- Joins the two levers of a small cutting plier and is the axle they turn on, through 16°.
- Datum: middle of the joint, z along the axis.
- Two cheeks, each 1.4 mm thick, lie between z = ±1.1 and ±2.5 mm. A 2.18 mm web turns between them.
- One 2.0 mm hole, ±0.02 mm, runs through all three. Both outer faces have 90° countersinks, 2.8 mm wide at the face.
- The levers are already hardened to 52 HRC when the pin goes in, and can't be heated again.
- The web pulls sideways with 197 N at the hardest squeeze. Play in the web: at most 0.06 mm.
- Nothing may stand proud of the faces. The pin must not work loose in steam at 134 °C.
- 20,000 a year.

With 197 N shared by two shear planes, a 1.96 mm shank sees only 33 MPa, and 46 MPa of bearing pressure in the web. Ductility matters more than strength: the tail has to spread from 1.96 to 2.8 mm, 43 % wider, without splitting. That points to stainless 304 wire rather than a hardening steel.

One countersunk head is formed cold. The other end is riveted into its cheek, also cold, so the hardened levers keep their temper. Orbital riveting keeps the force on the hard cheeks low. Both ends are then dressed flush, 5 mm apart.

The shank is 0.04 mm under the nominal hole so that it enters without reaming hard steel. If the pin also scatters by 0.02 mm, play runs from 0 to 0.08 mm, so pins need sorting to holes to hold 0.06 mm throughout. The soft pin wears before the web, and can be drilled out.

CAD program (CadQuery, mm):

```python
"""Pivot pin. As riveted and dressed flush."""

import cadquery as cq

THICK = 5
PIVOT_HOLE, PIVOT, PIVOT_SINK = 2, 1.96, 0.4  # the pin slips into the hardened joint


def rivet(diameter, grip, flare):
    """A shank along z that widens at 90 degrees beyond both ends of its grip."""
    r, z = diameter / 2, grip / 2
    return (
        cq.Workplane("XZ")
        .polyline([(0, -z - flare), (r + flare, -z - flare), (r, -z), (r, z), (r + flare, z + flare), (0, z + flare)])
        .close()
        .revolve(360, (0, 0, 0), (0, 1, 0))
    )


flare = PIVOT_SINK + (PIVOT_HOLE - PIVOT) / 2

result = rivet(PIVOT, THICK - 2 * flare, flare)
```
